A patrol robot charges by backing onto a dock, and this piece is what one of the dock's two sprung pins touches. The pin has a 6 mm tip and may miss the piece's centre by 20 mm sideways and 5 mm in height. It carries 15 A, and the robot can push with 350 N. The piece lies on the flat face of an insulating block that leaves it 75 mm of width and 30 mm of height. Measured from the piece's centre, the block's 5.5 mm wall has 4.5 mm holes at 18 mm to either side, for M4 × 10 screws from behind. A 20 × 12 mm window in the middle admits a cable's M4 ring terminal, 0.8 mm thick, with an M4 × 5 screw. Indoors, touched by the public; 200 a year.

The pin's scatter sets the outline. With a 6 mm tip it can reach 23 mm sideways and 8 mm in height, so the plate is 60 × 18 mm, with 8 mm corners that leave nothing sharp to the hand.

Brass carries 15 A easily and takes a thread, so the cable is screwed straight to the plate with no nut behind it. The 4.76 mm sheet comes from the screws: an M4 × 10 through the 5.5 mm wall enters by 4.5 mm, and the terminal's M4 × 5 by 4.2 mm. Both hold, and neither tip reaches the face where the pin lands.

It is a flat piece with three equal M4 threads in a row, so laser cutting and tapping make it without tooling. Tumbling takes off the burr, and 5 µm of nickel keeps the touched face from tarnishing.

The part in FreeCAD (millimetres):

```python
"""Contact."""

import FreeCAD as App
import Part
from FreeCAD import Vector

PLATE = 4.76
FAR = 400  # the cutter for through holes is four times as long
CONTACT = (60, 18)
CONTACT_BOLTS = 36
UP = Vector(0, 0, 1)


def pair(x, y):
    return [(x, y), (-x, y)]


def oblong(width, height, radius):
    x, y = width / 2, height / 2
    a, b = x - radius, y - radius
    edges = [
        Part.makeLine(Vector(-a, -y, 0), Vector(a, -y, 0)),
        Part.makeCircle(radius, Vector(a, -b, 0), UP, 270, 360),
        Part.makeLine(Vector(x, -b, 0), Vector(x, b, 0)),
        Part.makeCircle(radius, Vector(a, b, 0), UP, 0, 90),
        Part.makeLine(Vector(a, y, 0), Vector(-a, y, 0)),
        Part.makeCircle(radius, Vector(-a, b, 0), UP, 90, 180),
        Part.makeLine(Vector(-x, b, 0), Vector(-x, -b, 0)),
        Part.makeCircle(radius, Vector(-a, -b, 0), UP, 180, 270),
    ]
    return Part.Face(Part.Wire(edges))


def drill(piece, points, diameter):
    """Holes through all of the piece, along z."""
    cutters = [Part.makeCylinder(diameter / 2, 4 * FAR, Vector(x, y, -2 * FAR)) for x, y in points]
    return piece.cut(cutters)


def flat(outline, thickness, holes=()):
    """A plate on z = 0; holes: (points, diameter)."""
    part = outline.extrude(UP * thickness)
    for points, diameter in holes:
        part = drill(part, points, diameter)
    return part


def make_contact():
    return flat(oblong(*CONTACT, CONTACT[1] / 2 - 1), PLATE, [([(0, 0), *pair(CONTACT_BOLTS / 2, 0)], 4)])


result = make_contact()
Part.show(result)
```
